This is the upper half of a small quadcopter's body and of its four diagonal arms; we need 20,000 a year. Measure from the floor midway between the rotors, nose to −y, z up, in mm.

It closes on the lower body at z 15.6 and holds down a circuit board whose top is at that height. Screws 1.4 x 5 come up at (±13.8, −7.5) and (±13.8, 13.8), with their heads seated at z 13.7. A separate canopy covers the middle. Two 1.4 x 4 screws hold it from inside at (±3.5, 0), and its bosses end at z 23.3. Leads come up round the board's nose at y −19.6 and rise to z 24.3 near y −11.

Rotor pods push over the arm ends from radius 36.4 to 41.5; above the joint their necks are 5.3 wide and 2.9 high inside. Lamps in the arms at radius 29.4 must show from above. A side button, 2.4 x 1.6, comes out at the left at y 0.5, z 17.4. An infrared receiver looks out at the tail, up to z 18.6, with a small tail lamp beside it at x −4.3. Two 3 mm infrared lamps look forward at x ±11, z 12.8, from notches 3.2 wide in the lower body; these are open up to the seam and must be closed above the lamps.

The leads stand higher than a closed roof would allow, so the crown is left open under the canopy, inside a ledge. The opening runs out through the front wall, 16.4 mm wide and down to the seam, where the leads come up. A bar 3.8 mm wide crosses the opening with its top at z 23.3, and takes the two canopy screws through 1.6 mm holes.

The shell is moulded in ABS with 0.9 mm walls, 0.95 mm in the arms, parted at the seam. Four bosses, about 2.8 mm across at the seam with 1.1 mm pilots, press on the board and give the screws 3.1 mm of thread.

Each arm has four slots a side for the lamps. They are 1.2 mm wide and leave a spine 2.2 mm wide along the crown. Three teeth a side drop into the lower half and limit lengthwise slip to about 0.1 mm. The arm ends in half a spigot with two ribs, 20 degrees from the upright, that stand 0.045 mm into the pod's neck and take up its play. Notches in the rim, open downward, pass the button and the receiver's view, so the tool needs no slides.

CAD program (CadQuery, mm):

```python
"""Upper shell."""

import math
import cadquery as cq

ARMS = (-45, -135, 135, 45)  # front left, front right, rear right, rear left
SEAM = 15.6  # height at which the shells part
WALL = 0.9
THIN = 0.7  # nylon pieces
PLAY = 0.1  # a side, between mouldings that are laid together
DRAFT_ANGLE = 1.5
DRAFT = math.tan(math.radians(DRAFT_ANGLE))
CHEEK = (16.3, -18.9, -8, 10, (3.4, 2.2), 23.6, (8, 10, 5), 2.6, 0.04)
HAUNCH = (15, -4.5, 7, 20.1, (3.6, 4), 24.6, (9, 9, 3), 3, 0.14)
BLEND = {CHEEK: 1.5, HAUNCH: 4}  # fillets at the arms' roots
ARM_HALF, ARM_UP, ARM_END = 3.35, 3.6, 36.3
ARM_WALL = 0.95
SLOT_FIRST, SLOT_PITCH, SLOTS, SLOT_WIDE, SLOT_SPINE = 27.6, 2.1, 4, 1.2, 1.1
SLOT_TIP, SLOT_SWEEP = 0.5, 1.3  # a slot narrows to this width over this length, leaning toward the body
SLOT_UPPER = 16.3
ARM_TAB_FIRST, ARM_TAB_PITCH, ARM_TABS, ARM_TAB_ROOT, ARM_TAB_TIP, ARM_TAB_DEEP = 26.8, 3, 3, 2.3, 0.9, 0.8
SPIGOT_END, SPIGOT, SPIGOT_CHAMFER = 41.4, THIN + 0.15, 0.3
SPIGOT_TIGHT, FLANK_RIB = 0.045, 0.9  # how far the ribs stand into the neck; their radius
FLANK_RIB_ANGLE = 20  # degrees from the upright
FLANK = [(0, -22.5, 22.6, 0.9), (4.4, -21.7, 22.1, 0.9), (8.2, -19.5, 21.3, 0.9), (11.1, -16.1, 21.5, 0.9), (12.6, -11.7, 22.5, 0.9),
         (12.8, -6.5, 23.6, 0.85), (11.8, -1, 24.6, 0.7), (10, 4.6, 25.4, 0.5), (7.6, 10.6, 26, 0.3), (4.8, 17.6, 26.5, 0.15), (2.2, 25.3, 27, 0.1)]
LEDGE, HATCH_ROWS, HATCH_MOUTH = 1.6, 9, 8.2  # the upper shell is open under the canopy, inside a ledge
KEY = [(9.8, -17), (10.5, -15.5), (11.5, -11.5)]  # on each side of the nose the canopy's wall keys into that ledge
BRIDGE_Y, BRIDGE_WIDE, BRIDGE_TOP = 0, 3.8, 23.3  # bar across that opening
CANOPY_SCREWS = [(-3.5, BRIDGE_Y), (3.5, BRIDGE_Y)]
PILOT = 1.1
CLEAR = 1.6
BOSS = 2.9
REAR_SCREW_AT = 19.5  # along the rear arms
SHELL_SCREWS = [(13.8, -7.5), (-13.8, -7.5), *[(side * REAR_SCREW_AT / math.sqrt(2), REAR_SCREW_AT / math.sqrt(2)) for side in (-1, 1)]]
SHELL_HOLE_TOPS = (20.8, 20.8, 19.7, 19.7)
RECEIVER_WINDOW = 10
RECEIVER_TOP = 19.4
SWITCH = (11.2, 0.5)
STEM_Z = 17.4
STEM_WIDE = 2.4
STEM_HIGH = 1.6
DOME_X, DOME_Y, DOME_Z, DOME = 11, -14.7, 12.8, 3  # infrared lamps, T-1


def along(angle, r, z=0.0):
    """A point on an arm: r from the centre."""
    return cq.Vector(r * math.cos(math.radians(angle)), r * math.sin(math.radians(angle)), z)


def on_arms(part, angles):
    """Copies of a part that lies along x, one on each arm."""
    return cq.Workplane().newObject([one.rotate((0, 0, 0), (0, 0, 1), a) for a in angles for one in part.solids().vals()])


def block(x0, x1, y0, y1, z0, z1):
    return cq.Solid.makeBox(x1 - x0, y1 - y0, z1 - z0, cq.Vector(x0, y0, z0))


def post(x, y, d, z0, z1, draft=1.0):
    """A round boss or hole, d across at z0, that narrows toward z1."""
    plane = cq.Plane((x, y, z0), (0.6, 0.8, 0), (0, 0, z1 - z0))
    high = abs(z1 - z0)
    return cq.Solid.makeCone(d / 2, d / 2 - high * math.tan(math.radians(draft)), high).moved(plane.location)


def ring(z, half, front, waist, rear, full, tilt=0.0):
    """An outline of a dome, at height z where it is widest."""
    points = []
    for k in range(24):
        c, s = -math.sin(k * math.pi / 12), math.cos(k * math.pi / 12)
        n = full[s > 0]
        r = (abs(c) ** n + abs(s) ** n) ** (-1 / n)
        back = (rear - waist if s > 0 else waist - front) * r * s
        points.append(cq.Vector(half * r * c, waist + back, z + tilt * back))
    return cq.Wire.assembleEdges([cq.Edge.makeSpline(points, periodic=True, parameters=list(range(25)))])


def dome(sizes, inset=0.0):
    """A body that stands on the seam; inset gives a face inside its wall."""
    half, front, waist, rear, plan, crown, rounding, n, tilt = sizes
    rings = []
    for k in range(11):
        c, s = math.cos(math.radians(8.4 * k)), math.sin(math.radians(8.4 * k))
        r = (c ** n + s ** n) ** (-1 / n)
        rise = (crown - SEAM - inset) * r * s
        side, fore, aft = [inset + (width - inset) * (1 - r * c) + DRAFT * rise for width in rounding]
        widest = waist + fore - (fore + aft) * (waist - front) / (rear - front)
        z = SEAM + rise + tilt * r * s * (widest - waist)
        rings.append(ring(z, half - side, front + fore, widest, rear - aft, plan, tilt * r * s))
    return cq.Workplane(obj=cq.Solid.makeLoft(rings))


def half_tube(start, end, inset=0.0):
    """The upper half of an arm's section, solid, along x."""
    half, high = ARM_HALF - inset, ARM_UP - inset
    return (
        cq.Workplane("YZ", origin=(start, 0, 0))
        .moveTo(half, SEAM)
        .ellipseArc(half, high, 180, 360, rotation_angle=180)  # half an ellipse
        .close()
        .extrude(end - start)
    )


def spigot_ribs():
    """Two on the upper half, near its crown."""
    half, high = ARM_HALF - THIN, ARM_UP - THIN
    start, end = ARM_END - 0.5, SPIGOT_END - SPIGOT_CHAMFER
    ribs = []
    for side in (1, -1):
        lean = math.radians(side * FLANK_RIB_ANGLE)
        out = cq.Vector(0, -math.sin(lean), math.cos(lean))
        touch = cq.Vector(0, half ** 2 * out.y, high ** 2 * out.z) * (1 / math.hypot(half * out.y, high * out.z))
        centre = touch + cq.Vector(start, 0, SEAM) + out * (SPIGOT_TIGHT - FLANK_RIB)
        ribs.append(
            cq.Workplane(cq.Plane(centre, out * -1, (1, 0, 0)))
            .circle(FLANK_RIB)
            .workplane(offset=end - 0.7 - start)
            .circle(FLANK_RIB)
            .workplane(offset=0.7)
            .center(0.3, 0)
            .circle(FLANK_RIB)
            .loft(ruled=True)
        )
    return ribs


def with_arms(sizes, angles, inset):
    """A dome with two half arms that are blended into it and end in spigots."""
    wall = inset * ARM_WALL / WALL
    arm, spigot = half_tube(9, ARM_END - inset, wall), half_tube(ARM_END - 2, SPIGOT_END + inset, SPIGOT + wall)
    if not inset:
        spigot = spigot.faces(">X").edges("%ELLIPSE").chamfer(SPIGOT_CHAMFER)
        for rib in spigot_ribs():
            spigot = spigot.union(rib)
    body = dome(sizes, inset).union(on_arms(arm, angles))
    edges = body.edges().vals()
    roots = [min(edges, key=lambda e: (e.positionAt(0.5) - along(a, 19, SEAM + 3.5)).Length) for a in angles]
    return body.newObject(roots).fillet(BLEND[sizes] + inset).union(on_arms(spigot, angles))


def upper_skin(inset=0.0):
    return with_arms(CHEEK, ARMS[:2], inset).union(with_arms(HAUNCH, ARMS[2:], inset))


def flank(z, inset, count):
    """The canopy's drop-shaped outline at height z."""
    rows = [(-x, *rest) for x, *rest in FLANK[count - 1:0:-1]] + FLANK[:count]
    points = []
    for i, (x, y, knee, lean) in enumerate(rows):
        before, after = rows[max(i - 1, 0)], rows[min(i + 1, len(rows) - 1)]
        inward = cq.Vector(before[1] - after[1], after[0] - before[0], 0).normalized()
        bend = math.hypot(z - knee, 1.2)
        step = DRAFT * (z - SEAM) + lean * (bend + z - knee) / 2 + inset * math.hypot(1, lean * (1 + (z - knee) / bend) / 2)
        end = (inset + DRAFT * (z - SEAM)) * (i in (0, len(rows) - 1))
        points.append(cq.Vector(x, y - end, z) + inward * step)
    return cq.Wire.assembleEdges([cq.Edge.makeSpline(points, parameters=list(range(len(rows)))), cq.Edge.makeLine(points[-1], points[0])])


def keyway():
    return (
        cq.Workplane(origin=(0, 0, SEAM + 1))
        .polyline([*KEY, *[(-x, y) for x, y in KEY[::-1]]])
        .close()
        .extrude(12)
    )


def hatch():
    """The upper shell's opening under the canopy; it runs out at the nose."""
    opening = cq.Workplane().add(flank(SEAM, LEDGE, HATCH_ROWS)).toPending().extrude(15).translate((0, 0, -1))
    return opening.union(keyway()).union(block(-HATCH_MOUTH, HATCH_MOUTH, -24, -12, SEAM - 1, SEAM + 14))


def slots(z0, z1):
    """The light slots of all four arms: pointed toward the spine, round where they end on the side at z0, open toward z1."""
    half = SLOT_WIDE / 2
    slot = (
        cq.Workplane(origin=(0, 0, z0))
        .moveTo(-half, ARM_HALF + 1)
        .lineTo(half, ARM_HALF + 1)
        .lineTo(half, SLOT_SPINE + SLOT_SWEEP)
        .tangentArcPoint((0.95 * SLOT_TIP - half, SLOT_SPINE + SLOT_TIP / 4), relative=False)
        .threePointArc((SLOT_TIP / 2 - half, SLOT_SPINE), (-half, SLOT_SPINE + SLOT_TIP / 2))
        .close()
        .extrude(z1 - z0)
        .faces("<Z")
        .edges("|Y")
        .fillet(0.2)
        .mirror("XZ", union=True)
    )
    row = [one.translate(cq.Vector(SLOT_FIRST + k * SLOT_PITCH, 0, 0)) for k in range(SLOTS) for one in slot.solids().vals()]
    return on_arms(cq.Workplane().newObject(row), ARMS)


def arm_tabs():
    """The teeth under each upper half arm."""
    tab = (
        cq.Workplane("XZ")
        .polyline([(-ARM_TAB_ROOT / 2, SEAM), (-ARM_TAB_TIP / 2, SEAM - ARM_TAB_DEEP),
                   (ARM_TAB_TIP / 2, SEAM - ARM_TAB_DEEP), (ARM_TAB_ROOT / 2, SEAM)])
        .close()
        .extrude(WALL / 2 - 0.02, both=True)
    )
    tabs = [tab.val().translate(cq.Vector(ARM_TAB_FIRST + k * ARM_TAB_PITCH, y, 0))
            for y in (WALL / 2 - ARM_HALF, ARM_HALF - WALL / 2) for k in range(ARM_TABS)]
    return on_arms(cq.Workplane().newObject(tabs), ARMS)


def notch(plane, wide, deep, corner, long):
    """A U-shaped way through a wall: from the plane's origin, deep along its y and long along its z."""
    outline = cq.Sketch().push([(0, deep / 2)]).rect(wide, deep).reset().vertices(">Y").fillet(corner).reset()
    return cq.Workplane(plane).placeSketch(outline).extrude(long)


def upper_notches():
    """For the button's stem, and for the tail lamp and the infrared receiver."""
    stem = notch(cq.Plane((12.5, SWITCH[1], SEAM), (0, 1, 0), (1, 0, 0)), STEM_WIDE + 0.4, STEM_Z + STEM_HIGH / 2 + 0.2 - SEAM, 0.8, 4)
    return stem.union(notch(cq.Plane((0, 17.5, SEAM), (-1, 0, 0), (0, 1, 0)), RECEIVER_WINDOW, RECEIVER_TOP - SEAM, 1, 3.5))


def dome_tabs():
    """They close the lower shell's notches above the infrared lamps."""
    half, front, waist, rear, plan = CHEEK[:5]
    outer, inner = [cq.Workplane().add(ring(SEAM, half - t, front + t, waist, rear - t, plan)).toPending().extrude(-3)
                    for t in (0.03, WALL - 0.03)]
    wall = outer.cut(inner)
    return cq.Workplane().newObject([
        wall.intersect(block(x - DOME / 2, x + DOME / 2, front, DOME_Y - 1, DOME_Z + DOME / 2 + PLAY, SEAM)).val()
        for x in (-DOME_X, DOME_X)
    ])


bridge = block(-15, 15, BRIDGE_Y - BRIDGE_WIDE / 2, BRIDGE_Y + BRIDGE_WIDE / 2, BRIDGE_TOP - WALL, BRIDGE_TOP)
bosses = [post(x, y, BOSS + 0.25, 25, SEAM - 1) for x, y in SHELL_SCREWS]
ties = [block(min(x, 1.3 * x), max(x, 1.3 * x), y - 0.5, y + 0.5, SEAM - 1, 24) for x, y in SHELL_SCREWS[:2]]
pilots = [post(x, y, PILOT, SEAM, top, 0.3) for (x, y), top in zip(SHELL_SCREWS, SHELL_HOLE_TOPS)]
shell = (
    upper_skin()
    .cut(upper_skin(WALL).cut(cq.Workplane().newObject([bridge, *bosses, *ties])))
    .cut(hatch().cut(bridge))
    .cut(cq.Workplane().newObject(pilots))
    .copyWorkplane(cq.Workplane(origin=(0, 0, BRIDGE_TOP)))
    .pushPoints(CANOPY_SCREWS)
    .hole(CLEAR, 2)
    .cut(slots(SLOT_UPPER, 21))
    .cut(upper_notches())
    .union(arm_tabs())
    .union(dome_tabs())
)

result = shell
```
